Under a drone's payload floor hangs a laser head that pans about a vertical axis; this piece holds its bearings. The head weighs under 0.5 kg, with its centre up to 100 mm off the axis, and landings double its weight. It hangs from a 12 mm spindle in two 6901 bearings (12 x 24 x 6 mm), with a 23.5 mm spacer between their inner rings. The lower bearing's underside lies 5 mm below the floor's underside. A wave washer, 20.5 x 23.7 mm and 0.8 mm high when fitted, gives 60 N of preload under the upper bearing. The floor is printed nylon with a 30.3 mm hole, and takes three 2.9 mm tapping screws from below, on a 21 mm radius. It works outdoors; 60 a year.

Printed nylon can't hold a bearing's fit, so the seats get their own turned piece in 6061, anodised except where it is masked.

The head's moment is at most 0.5 x 9.81 x 2 x 0.1 = 1 N m. Over the 29.5 mm between the bearings' middles that is 33 N each, little for a 6901, so a 3 mm wall is ample.

The lower seat is 23.99 mm and grips its bearing against a shoulder. The upper one is 24.01 mm, so its bearing can slide on the wave washer. The 60 N of preload far exceeds the head's weight, and keeps the lower bearing against its shoulder without play. Between the seats the bore narrows to 21 mm, which makes both shoulders.

The barrel is 30 mm wide and 35.5 mm long. A flange, 50 x 3 mm, bears on the floor from below and has three 3.4 mm holes.

CAD program (FreeCAD, mm):

```python
"""Pan housing. z runs up from the ground under the standing drone; the floor's underside is z = 253."""

import math

import FreeCAD as App
import Part
from FreeCAD import Vector

M3_HOLE = 3.4
POD_TOP = 22.5
MOTOR_PILOT = (30, 2)
BEARING_TOP = 56
BEARING = (12, 24, 6)  # 6901
PRELOAD_SPRING = (20.5, 23.7, 0.8)  # under the upper bearing's outer ring, which slides in its seat
FLOOR_Z = 253
PAN_FROM = 248
PAN_D = 30
PAN_FLANGE = (50, 3)
PAN_SCREW_R = 21
MOTOR_FOOT = POD_TOP - MOTOR_PILOT[1]
PAN_TO = PAN_FROM + BEARING_TOP - MOTOR_FOOT  # the pan axis shares the motors' bearings and spacer


def polar(r, angle):
    return r * math.cos(math.radians(angle)), r * math.sin(math.radians(angle))


def ring_of(count, r, start=0):
    return [polar(r, start + 360 * k / count) for k in range(count)]


def lathe(*corners):
    """A solid of revolution about z through corners (r, z)."""
    points = [Vector(r, 0, z) for r, z in corners]
    section = Part.Face(Part.makePolygon(points + points[:1]))
    return section.revolve(Vector(0, 0, 0), Vector(0, 0, 1), 360)


def drill(piece, places, d, depth, z=0):
    """Holes that run down from z, at points of the plan."""
    return piece.cut([Part.makeCylinder(d / 2, depth, Vector(x, y, z - depth)) for x, y in places])


def bearing_seats(low, high):
    """The corners of a bore with a 6901 seat at each end, from top to bottom. The lower bearing locates the shaft; the upper one floats on a spring."""
    r, free, width = BEARING[1] / 2 - 0.005, BEARING[1] / 2 + 0.005, BEARING[2]  # M7 and H7
    floor = high - width - PRELOAD_SPRING[2]
    return [(free + 0.3, high), (free, high - 0.3), (free, floor), (r - 1.5, floor), (r - 1.5, low + width), (r, low + width), (r, low + 0.3), (r + 0.3, low)]


PAN_SCREWS = ring_of(3, PAN_SCREW_R, 60)


def pan_housing_section():
    r, flange, under = PAN_D / 2, PAN_FLANGE[0] / 2, FLOOR_Z - PAN_FLANGE[1]
    return [(r, PAN_FROM), (r, under), (flange, under), (flange, FLOOR_Z), (r, FLOOR_Z), (r, PAN_TO - 0.5), (r - 0.5, PAN_TO), *bearing_seats(PAN_FROM, PAN_TO)]


housing = lathe(*pan_housing_section())
housing = drill(housing, PAN_SCREWS, M3_HOLE, PAN_FLANGE[1], FLOOR_Z)

result = housing
Part.show(result)
```
